Please design the side frame of a driverless pallet truck's chassis; two stand 410 mm apart inside, 400 a year. Datum: x forward from the rear wall's front face, z up from the floor.

- 20 mm link pins at (135, 155) and (135, 655), up to 8 kN each, shared with a lug.
- Decks on the inner face, tops at z 335 and 835; roof at 1,200.
- The removable front base hangs here: its wall, x 298 to 302, has a slot 12 wide, z 129 to 148.
- Console underside: a 35° slope through (190, 1,312), M5 screws. Flat cap at z 1,358, M5.
- Electric plate: M6 at x 28 and 277, z 808 and 1,117. Battery clamp: M8 at (145, 737).
- Link eyes pass the rear edge, reaching x 12 between z 575 and 735, and x 30 between z 90 and 235.
- A castor swivels beneath, up to z 100 between x 110 and 245.
- Front skin inside: x 316.

Cables must cross, and a reamer must reach a pin at (30, 375).

One plate can carry every one of these interfaces, so I laser-cut it from 10 mm S235 and avoid a built-up frame. Half of an 8 kN pin load bears at 4,000/(20 × 10) = 20 MPa. The pin holes are reamed after welding, in line with the lugs.

The outline does the fitting. A tongue 18 mm high reaches through the base's slot, tapered at its tip so that the base finds it. The lower edge arches to z 120 over the castor, and the rear edge steps in to x 22 past the upper link eyes and to x 40 past the lower ones. The top follows the console's slope and the cap, with M5 threads 12 mm deep in the plate's edge; 10 mm leaves 2.5 mm of steel on either side of them.

Four windows with 20 mm corner radii pass cables and air, and a 36 mm hole admits the reamer. Outline and windows are broken 0.3 mm, because hands reach through them.

CAD program (CadQuery, mm):

```python
"""Upright."""

import math
import cadquery as cq

FRONT_X = 326
FRONT_FLAT = 100  # half width of the flat middle of the front
FRONT_SWEEP = 3  # degrees that the front falls back on either side
SKIN = 2
EDGE_BREAK = 0.3  # on the cut edges of sheets that a hand meets
COVER_Z = (260, 1310)
SHOULDER_X = 160
SLOPE = 35
TOP_Z = 1360
CAP_SCREW_X = (25, 95)
CONSOLE_HEIGHT = 22
CONSOLE_WALL = 3
CONSOLE_SCREW_S = (50, 140)
SILL_Z, SILL_T = 82, 8
SLOT_FRONT = 302
BASE_T = 4
SKIRT_Z = (125, 258)
TONGUE_Z = (130, 148)
BASE_GAP = 1
PLATE = 10
LINK_Y, LUG_GAP = 190, 30  # planes of the linkage and the forks, and the room between lugs
UPRIGHT_Y = LINK_Y + (LUG_GAP + PLATE) / 2
OUTSIDE = UPRIGHT_Y + PLATE / 2
BEAM_X = 30
BEAM_Z = (245, 345)
SHELF_Z = 306
BATTERY = (145, 291)
BATTERY_SIZE = (236, 138, 400)
CLAMP_LEG = 45
ELECTRIC_X = (15, 290)
ELECTRIC_Z = (795, 1130)
ELECTRIC_EDGE = 13
ACCESS_HOLE = 36
STROKE = 120
PIN_D = 20
LINK_LENGTH = 155
LINK_RISE = 500
CRANK_PIVOT = (135, 155)
CYLINDER_Z = 375
CASTOR = (180, 285)
PITCH = {3: 0.5, 4: 0.7, 5: 0.8, 6: 1, 8: 1.25, 10: 1.5, 12: 1.75}


def tan(degrees):
    return math.tan(math.radians(degrees))


def polar(length, degrees, start=(0, 0)):
    return start[0] + length * math.cos(math.radians(degrees)), start[1] + length * math.sin(math.radians(degrees))


def front_x(y):
    """The body's front face at y."""
    return FRONT_X - max(abs(y) - FRONT_FLAT, 0) * tan(FRONT_SWEEP)


def shoulder_z(x, above=0):
    """The sloping rim of the covers at x, or a plane that lies square above it."""
    return COVER_Z[1] - (x - SHOULDER_X) * tan(SLOPE) + above / math.cos(math.radians(SLOPE))


LINK_TILT = math.degrees(math.asin(STROKE / 2 / LINK_LENGTH))
HEEL_PIN = polar(LINK_LENGTH, 180 - LINK_TILT, CRANK_PIVOT)
SLOPE_PLANE = cq.Plane((SHOULDER_X, 0, COVER_Z[1]), (1, 0, -tan(SLOPE)), (tan(SLOPE), 0, 1))
ELECTRIC_SCREWS = [(x, z) for x in (ELECTRIC_X[0] + ELECTRIC_EDGE, ELECTRIC_X[1] - ELECTRIC_EDGE) for z in (ELECTRIC_Z[0] + ELECTRIC_EDGE, ELECTRIC_Z[1] - ELECTRIC_EDGE)]
BATTERY_TOP = SHELF_Z + BATTERY_SIZE[2]
CLAMP_HOLE = CLAMP_LEG - 14


def plate(*corners):
    """A plate with a closed outline through corners (x, z) or (x, z, radius)."""
    shape = cq.Workplane("XZ").polyline([c[:2] for c in corners]).close().extrude(PLATE / 2, both=True)
    for x, z, *radius in corners:
        if radius:
            shape = shape.edges(cq.selectors.NearestToPointSelector((x, 0, z))).fillet(radius[0])
    return shape


def blind_thread(part, size, depth, workplane, *places):
    """Tapped holes, drilled three pitches deeper."""
    return (
        part.copyWorkplane(workplane)
        .pushPoints(places)
        .cboreHole(size - PITCH[size], size, depth, depth + 3 * PITCH[size])
    )


floor, front, under = SILL_Z + SILL_T, front_x(OUTSIDE) - BASE_T / math.cos(math.radians(FRONT_SWEEP)), CONSOLE_HEIGHT - CONSOLE_WALL
lug_z, slot_x, (low, high) = HEEL_PIN[1] + LINK_RISE, SLOT_FRONT - BASE_T - BASE_GAP, TONGUE_Z
tongue = [(slot_x, low), (SLOT_FRONT + 3, low), (SLOT_FRONT + 10, low + 3), (SLOT_FRONT + 10, high - 3), (SLOT_FRONT + 3, high), (slot_x, high)]

upright = plate(
    (40, floor), (CASTOR[0] - 85, floor), (CASTOR[0] - 70, 120, 10), (CASTOR[0] + 65, 120, 10), (CASTOR[0] + 80, floor), (slot_x, floor), *tongue,
    (slot_x, SKIRT_Z[1] - 20), (front, SKIRT_Z[1] + 4), (front, 1185), (298, shoulder_z(298, under)), (190, shoulder_z(190, under)),
    (172, 1296, 6), (130, 1296, 6), (112, TOP_Z - SKIN), (0, TOP_Z - SKIN), (0, lug_z + 40), (22, lug_z + 25, 10), (22, lug_z - STROKE - 25, 10),
    (0, lug_z - STROKE - 40), (0, BEAM_Z[0]), (40, BEAM_Z[0], 10),
)
for x, z in (((60, 270), (380, 570)), ((195, 285), (690, 780)), ((50, 255), (870, 1172)), ((25, 125), (1215, 1280))):  # windows for cables and air
    window = (
        cq.Workplane("XZ")
        .center(sum(x) / 2, sum(z) / 2)
        .rect(x[1] - x[0], z[1] - z[0])
        .extrude(PLATE, both=True)
        .edges("|Y")
        .fillet(20)
    )
    upright = upright.cut(window)

side = cq.Workplane("XZ", origin=(0, -PLATE / 2, 0))
upright = upright.copyWorkplane(side).pushPoints([(BEAM_X, CYLINDER_Z)]).hole(ACCESS_HOLE)

# The holes of fasteners and pins stay square.
upright = upright.faces("|Y").edges().chamfer(EDGE_BREAK)
upright = (
    upright.copyWorkplane(side)
    .pushPoints([CRANK_PIVOT, (CRANK_PIVOT[0], CRANK_PIVOT[1] + LINK_RISE)])
    .hole(PIN_D)
    .pushPoints(ELECTRIC_SCREWS)
    .hole(6)
    .pushPoints([(BATTERY[0], BATTERY_TOP + CLAMP_HOLE)])
    .hole(8)
)
upright = blind_thread(upright, 5, 12, cq.Workplane("XY", origin=(0, 0, TOP_Z - SKIN)), *[(x, 0) for x in CAP_SCREW_X])
upright = blind_thread(upright, 5, 12, cq.Workplane(SLOPE_PLANE).workplane(offset=under), *[(s, 0) for s in CONSOLE_SCREW_S])

result = upright
```
